The heater controls of a three-zone furnace are mounted on one plate, which is then slid into a cabinet from its left end. Positions are from the plate's centre, x to the right and y to the rear.

- Six M5 posts, at x 0 and ±425, y ±139, hold it 8.5 mm above the cabinet's floor. The one at x 0, y −139 can't be reached with a screwdriver.
- The cabinet is 897 mm long inside; the end opening is 304 mm wide. Its middle lies at y −24 and its sill 31.5 mm above the floor, so the plate goes in whole, then 24 mm to the rear and down on to its posts.
- Foot screws with 15 mm washers must pass from above at x ±392, y 150, with the plate in place.
- It carries 4 kg: a 480 mm mounting rail (M4, 200 mm pitch), three heat sinks 104 mm wide (M4 on 92 × 80 mm), three circuit boards (M3 on 70 × 50 mm) and slotted wiring ducts.
- Mains cables are landed through the left opening.
- It must be earthed. One plate per furnace, 40 a year.

Nearly everything on this plate is fitted on the bench, so it needs threads that work from above and an outline that passes the cabinet's end. It is 1.9 mm galvanised sheet, laser-cut to 880 × 296 mm. That leaves 4 mm on either side in the opening. Bare zinc needs no paint and gives the earth stud good contact.

Five posts are screwed; on the sixth the plate only rests. With its own 4 kg, each half carries about 40 N over 425 mm and sags by some 1 mm. The heat sinks' M4 × 10 screws stand 4.1 mm out below the plate, which leaves 4.4 mm of the 8.5 mm, still ample.

The rail lies on the left, which brings the mains terminals to their opening. The heat sinks stand on the right at 110 mm pitch, 6 mm apart, with a board in front of each. Press-in M4 nuts and M3 standoffs hold them all.

Two notches of 20 mm diameter in the rear edge let the foot screws and their washers through.

The model, in build123d:

```python
"""Chassis plate."""

from types import SimpleNamespace as Sizes
from build123d import *

PLATE_T = 1.9
CLEAR = {3: 3.4, 4: 4.5, 5: 5.5, 6: 6.6, 8: 9, 10: 11}
CLINCH_HOLE = {3: 4.2, 4: 5.4, 5: 6.4, 6: 8.7}
STANDOFF_HOLE = {3: 4.2, 5: 7.1}
DIN_HOLES = (-200, 0, 200)
DUCT = Sizes(w=40, h=60, wall=1.2, slot=8, pitch=20, y=108, long=450, short=270, cross=256, tray=230)  # slotted wiring duct
FEET = [(x, y) for x in (-392, 392) for y in (-190, 190)]
FOOT_NOTCH = 20
CHASSIS_EARTH = (-425, -118)
CHASSIS_L, CHASSIS_W, CHASSIS_Y = 880, 296, 40
CHASSIS_HOLES = [(x, y) for x in (-425, 425) for y in (-139, 139)] + [(0, 139)]  # none at (0, -139), where the plate only rests on its post
CHASSIS_RAIL_X = -192
CHASSIS_DUCT_X = 73
SINK_XS, SINK_Y, TRIGGER_Y, TRIGGER = (150, 260, 370), 70, -45, (80, 60)
SINK_HOLES = (92, 80)
CUT = Mode.SUBTRACT


def xyz(vector):
    return [round(v, 4) + 0.0 for v in Vector(vector)]


def corners(w, h=None, about=(0, 0)):
    return [(about[0] + u * w / 2, about[1] + v * (h or w) / 2) for u in (-1, 1) for v in (-1, 1)]


def circles(points, d, plane=Plane.XY):
    with BuildSketch(plane) as sketch:
        with Locations(*points):
            Circle(d / 2)
    return sketch.sketch


def rectangles(points, w, h, radius=0, plane=Plane.XY):
    with BuildSketch(plane) as sketch:
        with Locations(*points):
            RectangleRounded(w, h, radius) if radius else Rectangle(w, h)
    return sketch.sketch


def rectangle(w, h, radius=0, plane=Plane.XY):
    return rectangles([(0, 0)], w, h, radius, plane)


def pierce(sketch, reach=4):
    """Cuts a sketch out, so far to either side of its plane."""
    extrude(sketch, amount=reach, both=True, mode=CUT)


def plate(length, width, t, holes=(), radius=3):
    """A flat plate on z = 0; holes are pairs of places and diameter."""
    with BuildPart() as piece:
        extrude(rectangle(length, width, radius), amount=t)
        for points, d in holes:
            pierce(circles(points, d), t)
    return piece.part


def board_holes(size, about=(0, 0)):
    return corners(size[0] - 10, size[1] - 10, about)


def duct_holes(length):
    return [(way * (length / 2 - 40), 0) for way in (-1, 1)]


def butted(cross_x, length, way, y):
    """A duct that ends on the cross duct: to its right for way 1."""
    return length, Pos(cross_x + way * ((length + DUCT.w) / 2 + DUCT.wall), y)


def chassis_ducts():
    return [(DUCT.cross, Pos(CHASSIS_DUCT_X, 0) * Rot(0, 0, 90)), *(butted(CHASSIS_DUCT_X, *run) for run in ((DUCT.long, -1, -DUCT.y), (DUCT.short, -1, DUCT.y), (DUCT.short, 1, -DUCT.y)))]


def duct_nuts(ducts):
    return [tuple(xyz((place * Pos(*hole)).position)[:2]) for length, place in ducts for hole in duct_holes(length)]


def chassis_nuts():
    return [(CHASSIS_RAIL_X + x, 0) for x in DIN_HOLES] + [hole for x in SINK_XS for hole in corners(*SINK_HOLES, (x, SINK_Y))] + duct_nuts(chassis_ducts())


standoffs = [hole for x in SINK_XS for hole in board_holes(TRIGGER, (x, TRIGGER_Y))]
rear_feet = [(x, y - CHASSIS_Y) for x, y in FEET if y > 0]

result = plate(CHASSIS_L, CHASSIS_W, PLATE_T, [(CHASSIS_HOLES, CLEAR[5]), (chassis_nuts(), CLINCH_HOLE[4]), (standoffs, STANDOFF_HOLE[3]), ([CHASSIS_EARTH], 4), (rear_feet, FOOT_NOTCH)])
```
